In a hand-operated switch, this part turns a handle's swing into the stroke of a contact slider. All radii are from its pivot, a 2 mm pin.

- The slider's roller, 5.1 mm diameter and 2.2 wide, moves on a straight radial line: 15 mm out when open, 19.5 when shut.
- The contacts touch after 3.3 mm, in one pole after 2.8. Up to there about 8 to 11 N pushes back, beyond it up to 43 N.
- From open, 33 degrees one way shuts the slider. 13 degrees the other way must leave it still.
- It must stay shut by itself, and must also be able to pull the slider open.
- A fork in the handle's 14 mm drum drives it. The flanks run 3.3 mm off the pivot, tilted 7.7 degrees either way, and must leave 19 degrees of free swing.
- The slots in drum and slider are 2.6 mm wide; the drum's narrows to 2.3 mm at its floor. The slider's slot ends 9.4 mm beyond the roller's centre.
- 400,000 a year.

Pushing and pulling the same roller calls for a closed track, here 5.3 mm wide in a flat plate. The plate is 2 mm thick, which leaves 0.3 mm on each side in the slots, and about 0.15 mm at the floor of the drum's.

The track climbs 3.3 mm in the first 15.5 degrees, while the load is light. It takes the last 1.2 mm more gently, up to 29.5 degrees. There it crests 0.07 mm above the shut position and falls back, so the springs hold it shut. On the other side it runs round the pivot for 15 degrees, more than the 13 of idle swing.

A 6.2 mm shank in the fork gives the 19 degrees of free swing. The rim round the track is 2.2 mm, just over the thickness, which suits a punch. The cams are stamped from mild steel, then case-hardened to 55 HRC against the roller's wear.

The model, in FreeCAD:

```python
"""Cam. Drawn with the slider open: the pivot is at the origin and the roller on +X. A counter-clockwise turn, seen from +Z, shuts the slider"""

import math

import FreeCAD as App
import Part
from FreeCAD import Vector

PLAY = 0.2
THROW = 32
GAP = 3.3
WIPE = 1 + PLAY  # the overtravel, and the play that the springs take up in hub, cam eye and roller
STROKE = GAP + WIPE
CAM_R, CAM_T, CAM_RIM, SHANK_W, ROLLER_D, EYE_D = 15, 2, 2.2, 6.2, 5.1, 2.2
TOUCH, DEAD_CENTRE, SHUT, LOST, CREST = 15.5, 29.5, 33, 19, 0.07
IDLE = LOST - THROW  # the idle swing, to the other side of open


def polar(radius, angle):
    return Vector(radius * math.cos(math.radians(angle)), radius * math.sin(math.radians(angle)), 0)


def cam_band(half_width):
    """The room to each side of the roller's track: round the axis, up across the gap, then over dead centre on an eccentric arc."""
    start, halfway, touch, crest, shut = (polar(CAM_R + PLAY / 2 + lift, -angle) for angle, lift in (
        (0, 0), (TOUCH / 2, GAP / 2), (TOUCH, GAP), (DEAD_CENTRE, STROKE + CREST), (SHUT, STROKE)))
    idle_end = polar(CAM_R + PLAY / 2, 2 - IDLE)
    idle_middle = polar(CAM_R + PLAY / 2, (2 - IDLE) / 2)
    track = Part.Wire([
        Part.Arc(idle_end, idle_middle, start).toShape(),
        Part.Arc(start, halfway, touch).toShape(),
        Part.Arc(touch, crest, shut).toShape(),
    ])
    band = track.makeOffset2D(half_width)
    return Part.Face(band.Wires)


slot = (ROLLER_D + PLAY) / 2
up = Vector(0, 0, CAM_T)

# shank, with the hub as its round end
half = SHANK_W / 2
shank = Part.Face(Part.Wire([
    Part.Arc(Vector(0, half, 0), Vector(-half, 0, 0), Vector(0, -half, 0)).toShape(),
    Part.LineSegment(Vector(0, -half, 0), Vector(CAM_R, -half, 0)).toShape(),
    Part.LineSegment(Vector(CAM_R, -half, 0), Vector(CAM_R, half, 0)).toShape(),
    Part.LineSegment(Vector(CAM_R, half, 0), Vector(0, half, 0)).toShape(),
]))
shank = shank.rotated(Vector(0, 0, 0), Vector(0, 0, 1), -LOST / 2)

cam = cam_band(slot + CAM_RIM).extrude(up)
cam = cam.fuse(shank.extrude(up))
cam = cam.cut(cam_band(slot).extrude(up))
cam = cam.cut(Part.makeCylinder(EYE_D / 2, CAM_T))

result = cam.removeSplitter()
Part.show(result)
```
